This gear takes a servo motor's torque, up to 70 N m at 2,900 rpm, to a steel wheel of 116 teeth, module 2.5, whose axis is 180 mm away. From the motor's flange, its shaft is 35 mm thick and 79 mm long, with a 10 x 8 x 50 mm key from 10 to 60 mm and an M12 thread in its end; the motor's spigot stands 3.5 mm high round it; a ball bearing of 55 x 100 x 21 mm sits in the housing from 134 to 155 mm, and the wheel's teeth lie from 168 to 196 mm. It runs in grease, reverses at every cycle, and must come out together with the motor. Yearly need: 300.

The 180 mm centre distance gives 2 × 180 / 2.5 − 116 = 28 teeth. They sit far beyond the shaft's end, so the gear is a long sleeve with a 55 mm journal for the bearing, which takes the tooth force off the motor.

The force is 70 / 0.035 = 2 kN, about 80 MPa at the tooth root. Constant reversing wears the flanks, hence 16MnCr5, hobbed and case-hardened. The teeth are 32 mm wide and overlap the wheel by 2 mm at each end. The shoulder beside them is 63 mm across, just under the 63.75 mm root circle, so the hob runs out freely.

The keyway is 0.08 mm wider than the key. An M12 screw, seated 20 mm beyond the shaft's end, clamps the sleeve so that the key doesn't knock. It must be of class 12.9, fully tightened: at a friction of 0.1, its 70 kN hold about 85 N m on the shaft's end, where class 8.8 would hold only 50. A 12 mm hole through the sleeve's wall gives the slotting tool its run-out.

The part in build123d (millimetres):

```python
"""Pinion."""

import math
from build123d import *

def flat(length, angle):
    """A step in a sketch."""
    return Vector(length * math.cos(math.radians(angle)), length * math.sin(math.radians(angle)), 0)


UP = (0, 0, 1)
FAR = (0, 1, 0)
AHEAD = (1, 0, 0)
BIG_SERVO = dict(side=180, spigot=114.3, nose=3.5, ring=124, circle=200, screw=12, flange=18, shaft=35, reach=79, key=(10, 8, 50), tip=12, length=410, socket=250, cap=116, cap_high=50,
                 plugs=(32, 23), seal=(35, 50, 8))
PINION_BEARING = (55, 100, 21)
PINION_BEARING_LOW = 382
MODULE = 2.5
PINION_TEETH = 28
GEAR_LOW = 341
GEAR_WIDE = 28
PEDESTAL_TOP = 537


def facing(point, way=UP):
    """A place whose z points that way."""
    return Plane(point, x_dir=FAR if abs(way[0]) > 0.9 else AHEAD, z_dir=way).location


def span(x, y, z):
    """A box between these limits."""
    return Solid.make_box(x[1] - x[0], y[1] - y[0], z[1] - z[0], Plane((x[0], y[0], z[0])))


def spun(points, rounds=()):
    """An outline of (radius, z) revolved about z; rounds: (corner, radius)."""
    with BuildPart() as part:
        with BuildSketch(Plane.XZ) as section:
            Polygon(*points, align=None)
            for corner, r in rounds:
                fillet(section.vertices().sort_by_distance((*points[corner], 0))[0], r)
        revolve(axis=Axis.Z)
    return part.part


def cut(places, tool):
    add([p * tool for p in places], mode=Mode.SUBTRACT)


def hole(places, d, depth, above=0):
    """Plain holes, or round faces cleared of their stock."""
    cut(places, Solid.make_cylinder(d / 2, depth + above, Plane((0, 0, -depth))))


BACKLASH = 0.12
PINION_START, PINION_SHANK, PINION_SCREW_SEAT, KEYWAY_LONG = 6, 54, 99, 56
KEYWAY_PLAY = 0.08  # DIN 6885 sliding fit, D10; the pinion's screw clamps it to the shaft's end, so the key doesn't knock
KEYWAY_RELIEF = facing((PINION_SHANK / 2, 0, PINION_START + KEYWAY_LONG + 3), AHEAD)  # the slotting tool runs out into this hole
PINION_TEETH_AT = (PEDESTAL_TOP - GEAR_LOW - GEAR_WIDE - 2, PEDESTAL_TOP - GEAR_LOW + 2)
PINION_JOURNAL = (PINION_BEARING[0] + 0.02, PEDESTAL_TOP - PINION_BEARING_LOW - PINION_BEARING[2], PEDESTAL_TOP - PINION_BEARING_LOW)  # k6: its diameter, start and shoulder


def tooth_gaps(teeth):
    """The gaps of an involute spur gear, with a tooth on +x."""
    pitch = MODULE * teeth / 2
    base, root, tip = pitch * math.cos(math.radians(20)), pitch - 1.25 * MODULE, pitch + MODULE + 0.5
    involute = lambda r: math.tan(a := math.acos(min(base / r, 1))) - a
    half = lambda r: math.degrees((math.pi * MODULE + 2 * BACKLASH) / (4 * pitch) + involute(r) - involute(pitch))
    start = max(base, root + 0.12 * MODULE)
    radii = [start + (tip - start) * k / 4 for k in range(5)]
    with BuildSketch() as gap:
        with BuildLine():
            for way in (1, -1):
                Spline(*[flat(r, way * half(r)) for r in radii])
            ThreePointArc(flat(start, half(start)), flat(root, 0), flat(start, -half(start)))
            Line(flat(tip, half(tip)), flat(tip, -half(tip)))
        make_face()
    return [Rot(0, 0, 360 * (k + 0.5) / teeth) * gap.face() for k in range(teeth)]


def keyway_top(shaft, key):
    """The depth of a hub's keyway to DIN 6885, from the axis."""
    return shaft / 2 + {6: 2.8, 8: 3.3}[key[1]]


def keyway(shaft, key, z0, z1, play=0):
    half = (key[0] + play) / 2
    return span((0, keyway_top(shaft, key)), (-half, half), (z0, z1))


def pinion_blank():
    bore, shank, tip, (low, high), reach = BIG_SERVO["shaft"] / 2 + 0.01, PINION_SHANK / 2, MODULE * (PINION_TEETH + 2) / 2, PINION_TEETH_AT, BIG_SERVO["reach"]
    d, start, shoulder = PINION_JOURNAL
    return spun([(bore + 1, PINION_START), (shank - 1, PINION_START), (shank, PINION_START + 1), (shank, start - 2), (d / 2, start), (d / 2, shoulder), (shank + 4.5, shoulder), (shank + 4.5, low),
                 (tip - 0.5, low), (tip, low + 0.5), (tip, high - 0.5), (tip - 0.5, high),
                 (10, high), (10, PINION_SCREW_SEAT), (6.75, PINION_SCREW_SEAT), (6.75, reach), (bore, reach), (bore, PINION_START + 1)])


low, high = PINION_TEETH_AT
with BuildPart() as pinion:
    add(pinion_blank())
    extrude([Pos(0, 0, low) * gap for gap in tooth_gaps(PINION_TEETH)], high - low, dir=UP, mode=Mode.SUBTRACT)
    add(keyway(BIG_SERVO["shaft"], BIG_SERVO["key"], PINION_START, PINION_START + KEYWAY_LONG, KEYWAY_PLAY), mode=Mode.SUBTRACT)
    hole([KEYWAY_RELIEF], 12, 12)

result = pinion.part
```
